On top of a drone's electronics cover is a round opening, 124 mm across, in a flat face that extends to 140 mm diameter. The cover's wall is 1.2 mm thick. A satellite receiver, 60 mm in diameter, stands in the middle of the opening and rises 3 mm above that face.

This part closes the opening. It has to let satellite signals through, shed rain and stay put in flight, and it need not come off on its own. Twenty-five are wanted each year, with no tooling budget.

Metal or carbon would blind the receiver, so the part is plastic. Thermoforming would need a tool for only 25 pieces, so I print it in PA12 powder and paint it.

The top is a shallow dome, 31 mm high on a 136 mm base, with a 1.2 mm wall. The curve sheds water and stiffens the thin skin. It leaves more than 20 mm over the receiver's edge, so a knock on the skin does not reach it.

Below the base a spigot, 123.4 mm across and 4 mm deep, drops into the opening with 0.3 mm of play all round and centres the part. A 0.6 mm chamfer leads it in. Outside the spigot, about 6 mm of flat rim rests on the cover and gives the adhesive a wide joint, still inside the flat face. With bonding there are no screw holes to leak.

The part in build123d (millimetres):

```python
"""Cap. The window over the satellite aerial; its spigot centres it in the cover's opening, and its rim is bonded to the cover."""

import math
from build123d import *

DOME_WALL = 1.2
DOME_OPENING = 124
CAP_D, CAP_H, CAP_SPIGOT_H, CAP_PLAY = 136, 31, 4, 0.3

radius = (CAP_D ** 2 / 4 + CAP_H ** 2) / (2 * CAP_H)
spigot = DOME_OPENING / 2 - CAP_PLAY
inside = spigot - DOME_WALL
with BuildPart() as cap:
    with BuildSketch(Plane.XZ):
        with BuildLine():
            eave = (inside, CAP_H - radius + math.sqrt((radius - DOME_WALL) ** 2 - inside ** 2))
            TangentArc((0, CAP_H), (CAP_D / 2, 0), tangent=(1, 0))
            Polyline((CAP_D / 2, 0), (spigot, 0), (spigot, 0.6 - CAP_SPIGOT_H), (spigot - 0.6, -CAP_SPIGOT_H), (inside, -CAP_SPIGOT_H), eave)
            TangentArc((0, CAP_H - DOME_WALL), eave, tangent=(1, 0))
            Line((0, CAP_H - DOME_WALL), (0, CAP_H))
        make_face()
    revolve(axis=Axis.Z)

result = cap.part
```
